The fixed back of a tape winding head carries an orbiting ring with a slot, and must stay open at 180° so that a 25 mm harness can enter sideways. From the ring's axis in the housing's rear face, the ring has a 72 mm bore, 92.5 mm over its teeth and a track 3.9 to 7.9 mm forward; five 14.83 mm wheels stand at radius 50, at −94, −31, 20, 53 and 87.5°, and six 9 mm rollers at radius 31.5, from −101.5° in steps of 38.5°, all on axles with 8 mm feet; the first and last wheels and all the rollers are set by eccentrics of 0.2 mm throw. Pinions 27.5 and 47.5 mm across turn on 5 mm axles at 57.5 mm, −62° and 67.5 mm, −10°, their teeth ending 16 mm forward; the motor bracket's 34 mm pilot sits at 71.8 mm, −41°, with four M3 screws 25.6 mm from its centre, at 15, 51, 87 and 215°; a wheel pushes rearward with up to 118 N, and 200 housings are needed yearly. A cover closes the front with four M4 screws and two 3 mm dowels, and a cap holds the rollers' axles with three M2.5 screws and two 2 mm pins. A 14 × 19 mm sensor board stands at 55.5 mm, 37°, its wires run back into the bracket, and the ring is greased from behind.

What matters is where the axles stand relative to each other. So all their seats and the motor's bore are milled from the front in one set-up, in 6061-T6, which is then anodised.

The plate is 16.5 mm thick, which leaves 0.5 mm in front of the pinions' teeth. Pockets step down to suit what turns in them: 5 mm of floor under the gears and 2.4 mm under the ring, 1.5 mm clear of its track.

Inside the ring's bore a C-shaped boss of 32 mm radius remains, with a pocket for each roller. Its 51 mm throat leaves the harness ample room.

The axles' feet sit 1.6 mm deep, with 0.8 mm of metal behind them. Under 118 N this skin sees about 0.75 × 118/(π × 0.8²) = 44 MPa, well below the alloy's yield.

The model, in FreeCAD:

```python
"""Gear housing."""

import math
import FreeCAD as App
import Part
from FreeCAD import Vector


def polar(r, angle, about=(0, 0)):
    return about[0] + r * math.cos(math.radians(angle)), about[1] + r * math.sin(math.radians(angle))


def heading(a, b):
    return math.degrees(math.atan2(b[1] - a[1], b[0] - a[0]))


PITCH = {2.5: 0.45, 3: 0.5, 4: 0.7, 5: 0.8, 6: 1}
REAM_STOCK, REAM_SHORT = 0.2, 0.5  # a reamer's pilot hole is so much narrower and deeper
HEAD_TILT = 15
UPPER_JAW, LOWER_JAW, THROAT_R = -7.5, -13, 25.5
HEAD_OUTLINE = [(UPPER_JAW, 0, 0), (LOWER_JAW, 0, 0), (LOWER_JAW, -66, 6), (88.5, -74.5, 15), (98.5, 26, 22), (49, 49.5, 25), (33.5, 78.5, 25), (UPPER_JAW, 78.5, 25)]
HOUSING_T = 16.5
HEAD_EDGE = 0.5
HOUSING_LIP_R = 3
GROOVE_R, GROOVE_FLOOR = 47, 2.4
BOSS_R = 32
BOSS_TOP = 14
CHAMBER_FLOOR, SENSOR_PAD, GEAR_ROOM, SCREW_ROOM_R, CUSP_R = 5, 9, 0.75, 5.5, 1.2
COVER_SCREWS = [(65, 27.5), (7, 67), (6, -62), (62, -66)]
COVER_DOWELS, DOWEL_D, COVER_DOWEL_SEAT, COVER_THREAD = [(88, 17), (15, -64)], 3, 6, 11
GREASE_AT, GREASE_D = (21.5, 56), 18
GREASE_PLUG_T = 6
GREASE_BORE = 14
GREASE_SLOT_W = 7
GREASE_FLOOR = 5.5
WIRE_BAY = [(64, -20, 0), (71, -68, 4), (83.5, -67, 6), (88.6, -45, 6), (87.5, -20, 0)]
MODULE = 1.25
RING_TEETH = 72
DRIVE_TEETH, PINION_TEETH = 24, (20, 36)
MOTOR_REACH, MOTOR_ANGLE = 71.8, -41  # at this distance the loop of four gears closes in phase
MOTOR_AT = polar(MOTOR_REACH, MOTOR_ANGLE)
BEARING_BORE = 5
AXLE_FLOOR = 1.4


def pitch_r(teeth):
    return MODULE * teeth / 2


def pinion_place(teeth, side):
    to_ring, to_motor = pitch_r(RING_TEETH + teeth), pitch_r(DRIVE_TEETH + teeth)
    spread = math.acos((to_ring**2 + MOTOR_REACH**2 - to_motor**2) / (2 * to_ring * MOTOR_REACH))
    return polar(to_ring, MOTOR_ANGLE + side * math.degrees(spread))


PINIONS = [pinion_place(teeth, side) for teeth, side in zip(PINION_TEETH, (-1, 1))]
PILOT_D = 34
HOUSING_SCREW_R = 25.6
HOUSING_SCREW_ANGLES = (0, 36, 72, 200)
WIRE_R = 26
WIRE_ANGLE = 315
WIRE_HOLE = 10
HOUSING_SCREWS = [polar(HOUSING_SCREW_R, a + HEAD_TILT, MOTOR_AT) for a in HOUSING_SCREW_ANGLES]
HOUSING_WIRE_AT = polar(WIRE_R, WIRE_ANGLE + HEAD_TILT, MOTOR_AT)
WIRE_GROOVE, WIRE_GROOVE_W, WIRE_FLOOR = [(44, 33), (52, 39.2), (56.5, 33), (61, 14), (82, -2), (84.5, -44), HOUSING_WIRE_AT], 5, 2
WIRE_COVER_W = 7
WIRE_COVER_PLAY = 0.4
WIRE_COVER_EARS = [(60, 19.5), (66, 19.5)], [(82, -49), (75.5, -48.5)]  # each from the groove to its screw: on the sensor's shelf, and on the chamber's floor
WIRE_COVER_SCREWS = [Vector(*ear[1], z) for ear, z in zip(WIRE_COVER_EARS, (SENSOR_PAD, CHAMBER_FLOOR))]
VEE_R = 44
RING_PLAY = 0.02
RING_BORE_R = 36
WHEEL_VEE_R = 5.94
ROLLER_D = 9
WHEELS = [polar(VEE_R + RING_PLAY + WHEEL_VEE_R, a) for a in (-94, -31, 20, 53, 87.5)]  # the drive gear passes the second as the head goes on
ROLLER_START, ROLLER_PITCH = -101.5, 38.5
ROLLERS = [polar(RING_BORE_R - RING_PLAY - ROLLER_D / 2, ROLLER_START + k * ROLLER_PITCH) for k in range(6)]
FIXED_WHEELS = WHEELS[1:-1]
END_WHEELS = [WHEELS[0], WHEELS[-1]]
WHEEL_ROOM_R, ROLLER_ROOM_D, THROW = 8, 10, 0.2
END_SEATS, ROLLER_SEATS = [[polar(THROW, heading((0, 0), at) - 90, at) for at in places] for places in (END_WHEELS, ROLLERS)]  # the eccentrics stand at mid-travel
AXLE_FOOT_D = 8
AXLE_FOOT_Z = 0.8
BETWEEN_ROLLERS = [polar((THROAT_R + BOSS_R) / 2 + 0.5, ROLLER_START + (k + 0.5) * ROLLER_PITCH) for k in range(len(ROLLERS) - 1)]
CAP_SCREWS, CAP_THREAD = BETWEEN_ROLLERS[::2], 8.5
CAP_PINS = BETWEEN_ROLLERS[1::2]
PIN_D = 2
BOSS_PIN_SEAT = 5
HOME_ANGLE = 37
SENSOR_BOARD = (14, 19)
SENSOR_R = 55.5
SENSOR_SHELF, SENSOR_SHELF_R = (SENSOR_BOARD[0] + 8, SENSOR_BOARD[1] + 2, 3.5), SENSOR_R - 3
SENSOR_SCREWS = [(3, side * 5.7) for side in (-1, 1)]
SENSOR_THREAD = 6.3
SENSOR_IN_HEAD = App.Placement(Vector(), App.Rotation(Vector(0, 0, 1), HOME_ANGLE)) * App.Placement(Vector(SENSOR_R, 0, SENSOR_PAD), App.Rotation())


def level(points, z):
    return [Vector(*p, z) for p in points]


def prism(face, bottom, top):
    return face.translated(Vector(0, 0, bottom)).extrude(Vector(0, 0, top - bottom))


def disc(at, r):
    """A round face; its seam points to the ring's axis, away from the walls that stay."""
    face = Part.Face(Part.Wire(Part.makeCircle(r, Vector(*at), Vector(0, 0, 1))))
    return face.rotated(Vector(*at), Vector(0, 0, 1), heading((0, 0), at) + 180)


def polygon(*points):
    return Part.Face(Part.makePolygon([Vector(*p) for p in (*points, points[0])]))


def outline(corners):
    """A polygon through (x, y, corner radius)."""
    edges, ends = [], []
    for k, (x, y, r) in enumerate(corners):
        at = Vector(x, y)
        back = (Vector(*corners[k - 1][:2]) - at).normalize()
        ahead = (Vector(*corners[(k + 1) % len(corners)][:2]) - at).normalize()
        half = back.getAngle(ahead) / 2
        start, stop = at + back * (r / math.tan(half)), at + ahead * (r / math.tan(half))
        if r:
            middle = at + (back + ahead).normalize() * (r / math.sin(half) - r)
            edges.append(Part.Arc(start, middle, stop).toShape())
        ends.append((start, stop))
    for a, b in zip(ends, ends[1:] + ends[:1]):
        edges.append(Part.makeLine(a[1], b[0]))
    return Part.Face(Part.Wire(Part.sortEdges(edges)[0]))


def merged(faces):
    """One face over all these faces, which overlap."""
    solids = [f.extrude(Vector(0, 0, 1)) for f in faces]
    body = solids[0].multiFuse(solids[1:]).removeSplitter()
    return [f for f in body.Faces if f.BoundBox.ZMax < 0.5][0]


def gap(q, p, curve, inward):
    """The distance of q from the line or circle through p, and the direction in which it grows."""
    if not isinstance(curve, Part.Circle):
        return inward.dot(q - p), inward
    spoke = q - curve.Center
    side = math.copysign(1, inward.dot(p - curve.Center))
    return side * (spoke.Length - curve.Radius), spoke * (side / spoke.Length)


def blunted(face, r):
    """The face with its sharp corners rounded."""
    edges = face.OuterWire.Edges
    ends = [[None, None] for e in edges]
    pieces = []
    for p in [v.Point for v in face.OuterWire.Vertexes]:
        (i, m), (j, n) = [
            (k, end)
            for k, e in enumerate(edges)
            for end in (0, 1)
            if e.valueAt(e.ParameterRange[end]).distanceToPoint(p) < 1e-4
        ]
        ends[i][m] = ends[j][n] = p
        # the directions in which the two edges leave the corner
        a = edges[i].Curve.getD1(edges[i].ParameterRange[m])[1].normalize() * (1 - 2 * m)
        b = edges[j].Curve.getD1(edges[j].ParameterRange[n])[1].normalize() * (1 - 2 * n)
        if a.getAngle(b) > math.radians(175):
            continue
        sides = [
            (edges[i].Curve, (b - a * a.dot(b)).normalize()),
            (edges[j].Curve, (a - b * a.dot(b)).normalize()),
        ]
        # Newton's method finds the centre, at r from both edges
        q = Vector(p)
        for _ in range(20):
            (d, u), (e, v) = [gap(q, p, *side) for side in sides]
            d, e = r - d, r - e
            q = q + Vector(d * v.y - e * u.y, e * u.x - d * v.x) * (1 / (u.x * v.y - u.y * v.x))
        ends[i][m], ends[j][n] = [q - gap(q, p, *side)[1] * r for side in sides]
        pieces.append(Part.Arc(ends[i][m], q + (p - q).normalize() * r, ends[j][n]).toShape())
    for edge, (start, stop) in zip(edges, ends):
        curve = edge.Curve
        if isinstance(curve, Part.Circle):
            first = curve.parameter(start)
            sweep = (curve.parameter(stop) - first) % (2 * math.pi)
            pieces.append(Part.Arc(start, curve.value(first + sweep / 2), stop).toShape())
        else:
            pieces.append(Part.makeLine(start, stop))
    return Part.Face(Part.Wire(Part.sortEdges(pieces)[0]))


def track_of(points, width):
    """What a cutter of this width clears along the points, a slot for each stretch."""
    slots = []
    for a, b in zip(points, points[1:]):
        a, b = Vector(*a), Vector(*b)
        along = (b - a).normalize() * (width / 2)
        side = Vector(-along.y, along.x)
        slots.append(Part.Face(Part.Wire([
            Part.makeLine(a - side, b - side),
            Part.Arc(b - side, b + along, b + side).toShape(),
            Part.makeLine(b + side, a + side),
            Part.Arc(a + side, a - along, a - side).toShape(),
        ])))
    return slots


def drill(places, d, depth):
    """Holes that run from each place down -Z."""
    return [Part.makeCylinder(d / 2, depth, place, Vector(0, 0, -1)) for place in places]


def tap_blind(places, d, depth):
    return drill(places, d, depth) + drill(places, d - PITCH[d], depth + 2 * PITCH[d])


def ream_blind(places, d, depth):
    return drill(places, d, depth) + drill(places, round(d - REAM_STOCK, 1), depth + REAM_SHORT)


def head_profile(bore_r, lip_r):
    profile = outline(HEAD_OUTLINE).cut(disc((0, 0), bore_r))
    return blunted(profile.Faces[0], lip_r)


def housing_rooms():
    """The pockets round the boss, by the height of their floors; each takes in the deeper ones."""
    rooms = {}
    # the ring and its guide wheels
    room = [disc((0, 0), GROOVE_R)]
    room += [disc(at, WHEEL_ROOM_R) for at in FIXED_WHEELS + END_SEATS]
    rooms[GROOVE_FLOOR] = blunted(merged(room), CUSP_R)
    # gear chamber and wire bay
    for at, teeth in zip((*PINIONS, MOTOR_AT), (*PINION_TEETH, DRIVE_TEETH)):
        room.append(disc(at, pitch_r(teeth) + MODULE + GEAR_ROOM))
    room.append(polygon((0, 0), PINIONS[0], HOUSING_SCREWS[-1], (MOTOR_AT[0], HOUSING_SCREWS[-1][1]), PINIONS[1]))
    room += [disc(at, SCREW_ROOM_R) for at in HOUSING_SCREWS]
    room.append(outline(WIRE_BAY))
    room += track_of(WIRE_GROOVE[3:5], WIRE_COVER_W + 2 * WIRE_COVER_PLAY)
    rooms[CHAMBER_FLOOR] = blunted(merged(room), CUSP_R)
    # shelf for the sensor board, over which the grease port opens on the teeth
    room.append(polygon((0, 0), PINIONS[1], *WIRE_GROOVE[3:0:-1], WHEELS[3], GREASE_AT, WHEELS[4]))
    room += track_of(WIRE_GROOVE[:4], WIRE_GROOVE_W + 2)
    room += track_of([*WIRE_COVER_EARS[0], PINIONS[1]], WIRE_COVER_W + 2 * WIRE_COVER_PLAY)
    length, width, r = SENSOR_SHELF
    shelf = outline([(SENSOR_SHELF_R + x * length / 2, y * width / 2, r) for x, y in ((-1, -1), (1, -1), (1, 1), (-1, 1))])
    room.append(shelf.rotated(Vector(), Vector(0, 0, 1), HOME_ANGLE))
    room.append(disc(GREASE_AT, GREASE_BORE / 2))
    rooms[SENSOR_PAD] = blunted(merged(room), CUSP_R)
    return rooms


def grease_slot():
    return track_of([GREASE_AT, polar(GROOVE_R, heading((0, 0), GREASE_AT))], GREASE_SLOT_W)


housing = prism(head_profile(THROAT_R, HOUSING_LIP_R), 0, HOUSING_T)
housing = housing.makeChamfer(HEAD_EDGE, [e for e in housing.Edges if e.BoundBox.ZMax < HEAD_EDGE])
housing = housing.cut(drill([Vector(0, 0, HOUSING_T)], 2 * RING_BORE_R, HOUSING_T - BOSS_TOP))
boss = prism(disc((0, 0), BOSS_R), 0, HOUSING_T)  # the boss is the shoe that holds the rollers
for floor, room in housing_rooms().items():
    housing = housing.cut(prism(room, floor, HOUSING_T).cut(boss))
# the rollers' pockets, axle seats, and the bore and screws for the motor bracket
housing = housing.cut(drill(level(ROLLER_SEATS, BOSS_TOP), ROLLER_ROOM_D, BOSS_TOP - GROOVE_FLOOR))
housing = housing.cut(drill(level(FIXED_WHEELS + END_SEATS + ROLLER_SEATS, GROOVE_FLOOR), AXLE_FOOT_D, GROOVE_FLOOR - AXLE_FOOT_Z))
housing = housing.cut(ream_blind(level(PINIONS, CHAMBER_FLOOR), BEARING_BORE, CHAMBER_FLOOR - AXLE_FLOOR))
housing = housing.cut(drill(level([MOTOR_AT], CHAMBER_FLOOR), PILOT_D, CHAMBER_FLOOR))
housing = housing.cut(drill(level(HOUSING_SCREWS, CHAMBER_FLOOR), 3, CHAMBER_FLOOR))  # M3
# the sensor's screws, and the way of its wires under the large pinion to the bracket
housing = housing.cut(tap_blind([SENSOR_IN_HEAD.multVec(Vector(*p)) for p in SENSOR_SCREWS], 3, SENSOR_THREAD))
housing = housing.cut([prism(slot, WIRE_FLOOR, HOUSING_T) for slot in track_of(WIRE_GROOVE, WIRE_GROOVE_W)])
housing = housing.cut(drill(level([HOUSING_WIRE_AT], CHAMBER_FLOOR), WIRE_HOLE, CHAMBER_FLOOR))
housing = housing.cut(tap_blind(WIRE_COVER_SCREWS[:1], 3, SENSOR_THREAD))
housing = housing.cut(drill(WIRE_COVER_SCREWS[1:], 3, CHAMBER_FLOOR))  # M3
# grease port
housing = housing.cut(drill(level([GREASE_AT], GREASE_PLUG_T), GREASE_D, GREASE_PLUG_T))
housing = housing.cut(drill(level([GREASE_AT], SENSOR_PAD), GREASE_BORE, SENSOR_PAD))
housing = housing.cut([prism(slot, GREASE_FLOOR, HOUSING_T) for slot in grease_slot()])
housing = housing.cut(tap_blind(level(CAP_SCREWS, BOSS_TOP), 2.5, CAP_THREAD))
housing = housing.cut(ream_blind(level(CAP_PINS, BOSS_TOP), PIN_D, BOSS_PIN_SEAT))
housing = housing.cut(tap_blind(level(COVER_SCREWS, HOUSING_T), 4, COVER_THREAD))
housing = housing.cut(ream_blind(level(COVER_DOWELS, HOUSING_T), DOWEL_D, COVER_DOWEL_SEAT))

result = housing.removeSplitter()
Part.show(result)
```
